- Two of these, one on each side of a lifting arm's tail, cancel the weight of the arm's links: about 290 N m about the pivot.
- They hang 735 mm behind that pivot.
- The arm is 80 mm wide. A round sleeve, 35.8 mm in diameter, is welded through it and stands 6 mm proud on each side, with a weld round its root.
- Each sleeve end has an M16 thread 30 mm deep; the screw is M16 × 50 with a 24 mm head, 16 mm high.
- The tail swings 25° up and down, near people: nothing may stick out to catch clothing.
- Indoors, painted.
- Quantity: 400 a year.

290 N m at 735 mm asks for 290 / (9.81 × 0.735) = 40 kg, or 20 kg a side. Steel makes that compact: a disc 262 mm across and 50 mm thick weighs 21 kg. S235 is cheap by weight, and a slice of round bar needs only turning.

The disc must seat on the sleeve's end, not on the arm's painted wall. Its 36 mm recess is 5.5 mm deep where the sleeve stands 6 mm proud, so a 0.5 mm gap stays to the arm. The recess also centres the disc and takes its weight off the screw. A wider step, 50 mm across and 3 mm deep, clears the sleeve's weld.

On the outside a 26 mm counterbore, 17 mm deep, hides the screw's head. That leaves 27.5 mm under the head, so the M16 × 50 screw enters the sleeve by 22.5 mm. The rim has 1 mm chamfers.

The part in OpenSCAD (millimetres):

```openscad
// Counterweight. Sits on the sleeve's end; the wider step clears the sleeve's weld.

$fn = 360;

CLEAR_16 = 17.5;
BOSS_L = 92;
ARM_W = 80;
WEIGHT_D = 262;
WEIGHT_T = 50;
WEIGHT_SINK_D = 26;
WEIGHT_SINK = 17;
SLEEVE_D = 36;
WEIGHT_GAP = 0.5;

weld_d = SLEEVE_D + 14;
weld_z = 3;
sleeve_z = (BOSS_L - ARM_W) / 2 - WEIGHT_GAP;
sink_z = WEIGHT_T - WEIGHT_SINK;
edge = 1;

// Half section through (radius, z) points. Every outer corner is chamfered by edge.
module half_section() {
    polygon([
        // rim
        [WEIGHT_D / 2 - edge, 0],
        [WEIGHT_D / 2, edge],
        [WEIGHT_D / 2, WEIGHT_T - edge],
        [WEIGHT_D / 2 - edge, WEIGHT_T],
        // sink for the screw's head
        [WEIGHT_SINK_D / 2 + edge, WEIGHT_T],
        [WEIGHT_SINK_D / 2, WEIGHT_T - edge],
        [WEIGHT_SINK_D / 2, sink_z],
        // screw hole
        [CLEAR_16 / 2 + edge, sink_z],
        [CLEAR_16 / 2, sink_z - edge],
        [CLEAR_16 / 2, sleeve_z + edge],
        [CLEAR_16 / 2 + edge, sleeve_z],
        // sleeve's seat
        [SLEEVE_D / 2, sleeve_z],
        [SLEEVE_D / 2, weld_z + edge],
        [SLEEVE_D / 2 + edge, weld_z],
        // step around the weld
        [weld_d / 2, weld_z],
        [weld_d / 2, edge],
        [weld_d / 2 + edge, 0]
    ]);
}

module weight() {
    rotate_extrude() half_section();
}

weight();
```
